A velvet-covered drawer in a jewellery case is opened with two fingers by this handle. It should look like a piece of jewellery itself.

Datum: the velvet face of the drawer front, 29.5 mm high, with the handle 15 mm above its lower edge.
- Behind the datum are 0.5 mm of velvet and 3 mm of board, with a 3 mm hole.
- An M2.5 screw comes through from inside and stands 4 mm proud of the datum. It clamps with 200 N.
- The handle of the next drawer is 33.7 mm above or below.
- Projection: 20 mm at most.
- Pull: 30 N if the drawer jams.
- Touched daily with bare fingers.
- Two per organiser, 100,000 a year.

Daily handling and a small machine thread call for metal. Zinc is die cast to shape, parted through the axis, then drilled, tapped, tumbled and nickel plated.

The head is a flattened ball, 9.4 mm across, on a 4.6 mm stem. Fingertips can hook 2.4 mm behind it. An 11.5 mm flange covers the hole and spreads the clamp over the velvet. Overall length is 10.2 mm.

The M2.5 thread is 5.5 mm deep, 1.5 mm more than the screw reaches, so the screw clamps before it bottoms. The tapping hole runs on to 7 mm for the tap's lead. About 1 mm of metal surrounds the thread: 11.7 mm² of section, which carries the 200 N clamp at 17 MPa. The 30 N pull is small beside that.

The part in FreeCAD (millimetres):

```python
"""Metal knob."""

import math
import FreeCAD as App
import Part
from FreeCAD import Vector

FLANGE_D, FLANGE_T, FLANGE_RISE, STEM_D = 11.5, 1, 0.8, 4.6
FLANGE_DRAFT = 0.1  # under the flange
HEAD_D, HEAD_T, KNOB_H = 9.4, 5.8, 10.2
THREAD_D, TAP_DRILL_D, THREAD_L, DRILL_L = 2.5, 2.05, 5.5, 7  # M2.5
tapped = True

# The fillet under the head touches the stem and the ellipse: find its place on the ellipse
a, b = HEAD_D / 2, HEAD_T / 2
low, high = 0, math.pi / 2
for _ in range(60):
    t = (low + high) / 2
    normal = math.hypot(b * math.cos(t), a * math.sin(t))
    if (a + FLANGE_RISE * b / normal) * math.cos(t) > STEM_D / 2 + FLANGE_RISE:
        low = t
    else:
        high = t
touch = Vector(a * math.cos(t), 0, KNOB_H - b - b * math.sin(t))
stem_top = touch.z - FLANGE_RISE * a * math.sin(t) / normal

outline = Part.makePolygon([
    Vector(0, 0, KNOB_H),
    Vector(0, 0, 0),
    Vector(STEM_D / 2, 0, 0),
    Vector(FLANGE_D / 2, 0, FLANGE_DRAFT),
    Vector(FLANGE_D / 2, 0, FLANGE_T),
    Vector(STEM_D / 2, 0, FLANGE_T + FLANGE_RISE),
    Vector(STEM_D / 2, 0, stem_top),
])
half_angle = math.atan2(a * math.sin(t), b * math.cos(t)) / 2
arc_middle = Vector(
    STEM_D / 2 + FLANGE_RISE * (1 - math.cos(half_angle)),
    0,
    stem_top + FLANGE_RISE * math.sin(half_angle),
)
under_head = Part.Arc(Vector(STEM_D / 2, 0, stem_top), arc_middle, touch)
ellipse = Part.Ellipse(Vector(a, 0, KNOB_H - b), Vector(0, 0, KNOB_H), Vector(0, 0, KNOB_H - b))
profile = Part.Wire(outline.Edges + [
    under_head.toShape(),
    Part.ArcOfEllipse(ellipse, -t, 0).toShape(),
    Part.ArcOfEllipse(ellipse, 0, math.pi / 2).toShape(),
])
knob = Part.Face(profile).revolve(Vector(0, 0, 0), Vector(0, 0, 1), 360)

# foot of the stem, then upper rim of the flange
for z, radius in ((FLANGE_T + FLANGE_RISE, FLANGE_RISE), (FLANGE_T, FLANGE_T / 2)):
    edges = [e for e in knob.Edges if e.CenterOfMass.distanceToPoint(Vector(0, 0, z)) < 0.01]
    knob = knob.makeFillet(radius, edges)

if tapped:
    bore_profile = Part.makePolygon([
        Vector(0, 0, 0),
        Vector(THREAD_D / 2, 0, 0),
        Vector(THREAD_D / 2, 0, THREAD_L),
        Vector(TAP_DRILL_D / 2, 0, THREAD_L),
        Vector(TAP_DRILL_D / 2, 0, DRILL_L),
        Vector(0, 0, DRILL_L + 0.3 * TAP_DRILL_D),
        Vector(0, 0, 0),
    ])
    bore = Part.Face(bore_profile).revolve(Vector(0, 0, 0), Vector(0, 0, 1), 360)
    knob = knob.cut(bore)

result = knob
Part.show(result)
```
